- Holds the trailing front wheel of a robot mower and swivels freely under its nose.
- Datum: swivel axis, x forward, z up from the lawn, in mm.
- Wheel: 70 across, 30 wide over its spacers, on an M6 bolt at x -18, z 35.
- Stem: steel, with a knurled end 10.08 across and 16 long. It must sit tight in the fork, with its foot at z 73.
- The lower bush's flange, at z 91, rests on the fork and passes it the nose's weight, up to 46 N nose-down on a slope.
- A spring, 19.8 inside and 22 outside, stands on the fork at z 77 round the stem and pushes with 4.2 N.
- The mounting plate above is at z 79.
- Worst load: 106 N rearward at the axle, from a kerb.
- Mud and wet grass. 4,000 a year.

A kerb pushes with 106 N at the axle, 42 mm below the fork's top, and up to 46 N of weight acts 18 mm behind the swivel axis. Together that is 5.3 N m at the foot of the stem's boss. The boss is 18.4 mm across with a 10 mm hole, and would see only 9.5 MPa there without any help from the stem. Glass-filled PA6 carries that easily and doesn't rust.

Two cheeks, 4 mm thick, stand 30 mm apart at the axle. The top joins them at z 73 to 77, which leaves 3 mm over the wheel and 2 mm under the plate. Above it the boss rises to z 91, where the bush rests; the spring fits round it.

The fork is injection moulded upright, with a core between the cheeks, and their rear edges lean for the mould's shut-off. That needs no slide, so the 6.1 mm axle hole is drilled afterwards, in a jig. The stem's seat is drilled there too, then reamed to 10 H8 for the press fit. At 10.022 mm at most, it leaves the 10.08 mm knurl at least 0.058 mm of press; a drill alone can cut 0.09 mm over size, and the stem would be loose.

CAD program (build123d, mm):

```python
"""Caster fork."""

import math
from functools import cache
from build123d import *

DRAFT = 0.6  # on the cheeks, the boss and its cored hole
TRAIL = 18
CASTER_R = 35
FORK_GAP = 15
FORK_TOP = 77
FORK_BOSS_Z = 91
STEM_D = 10
STEM_Z = 73


def tan(degrees):
    return math.tan(math.radians(degrees))


def outline(points, radius=0):
    wire = Wire.make_polygon(points)
    return wire.fillet_2d(radius, wire.vertices()) if radius > 0 else wire


class Post(BasePartObject):
    """A round boss or cored hole: d at z0, narrowing by the draft toward z1 (widening, if that is negative)."""

    def __init__(self, d, z0, z1, draft=DRAFT, mode=Mode.ADD):
        base, high = Plane((0, 0, z0), x_dir=(1, 0, 0), z_dir=(0, 0, z1 - z0)), abs(z1 - z0)
        super().__init__(Solid.make_cone(d / 2, d / 2 - high * tan(draft), high, base) if draft else Solid.make_cylinder(d / 2, high, base), mode=mode)


class Block(BasePartObject):
    """A drafted block with round upright corners: its sizes hold at z0, as for Post."""

    def __init__(self, x0, x1, y0, y1, z0, z1, radius=0, draft=1, mode=Mode.ADD):
        ends = [outline([(x0 + d, y0 + d, z), (x1 - d, y0 + d, z), (x1 - d, y1 - d, z), (x0 + d, y1 - d, z)], radius and max(radius - d, 0.3)) for z, d in ((z0, 0), (z1, abs(z1 - z0) * tan(draft)))]
        super().__init__(Solid.make_loft(ends, ruled=True), mode=mode)


class Across(BasePartObject):
    """A side view of (x, z) points, extruded from y0 to y1."""

    def __init__(self, profile, y0=-300, y1=300, mode=Mode.ADD):
        super().__init__(Solid.extrude(Face(outline([(x, y0, z) for x, z in profile])), (0, y1 - y0, 0)), mode=mode)


def fork_body(inset):
    with BuildPart() as body:
        half = FORK_GAP + 4 - inset + (CASTER_R - 20) * tan(DRAFT)
        Block(-40, 13 + inset, -half, half, 20, FORK_TOP - inset, 0, DRAFT)
        Across([(-60, CASTER_R - 4), (-TRAIL - 10, CASTER_R - 4), (-TRAIL - 7, FORK_TOP + 1), (-60, FORK_TOP + 1)], mode=Mode.SUBTRACT)  # the rear edge leans, for the mould's shut-off
    return body.part


def below_fork():
    with BuildPart() as part:
        Across([(-60, 0), (-60, CASTER_R - 4), (-TRAIL - 10, CASTER_R - 4), (-TRAIL - 5, CASTER_R - 9), (-TRAIL + 4, CASTER_R - 9), (-TRAIL + 9, CASTER_R - 4), (11, FORK_TOP - 4), (60, FORK_TOP - 4), (60, 0)], -60, 60)
    return part.part


def fork():
    """The fork as moulded, about the swivel axis."""
    with BuildPart() as part:
        add(fork_body(0))
        add(fork_body(4), mode=Mode.SUBTRACT)
        add(below_fork(), mode=Mode.SUBTRACT)
        Post(STEM_D + 8.4, FORK_TOP, FORK_BOSS_Z)
        Post(STEM_D - 0.6, FORK_BOSS_Z, STEM_Z, mode=Mode.SUBTRACT)
        Post(STEM_D + 0.8, FORK_BOSS_Z, FORK_BOSS_Z - 2, 30, mode=Mode.SUBTRACT)
    return part.part


@cache
def make_caster_fork():
    with BuildPart() as part:
        add(fork())
        Post(STEM_D, STEM_Z, FORK_BOSS_Z, 0, mode=Mode.SUBTRACT)
        with Locations(Plane((-TRAIL, 0, CASTER_R), z_dir=(0, 1, 0))):
            Post(6.1, -25, 25, 0, mode=Mode.SUBTRACT)
    return part.part


result = make_caster_fork()
```
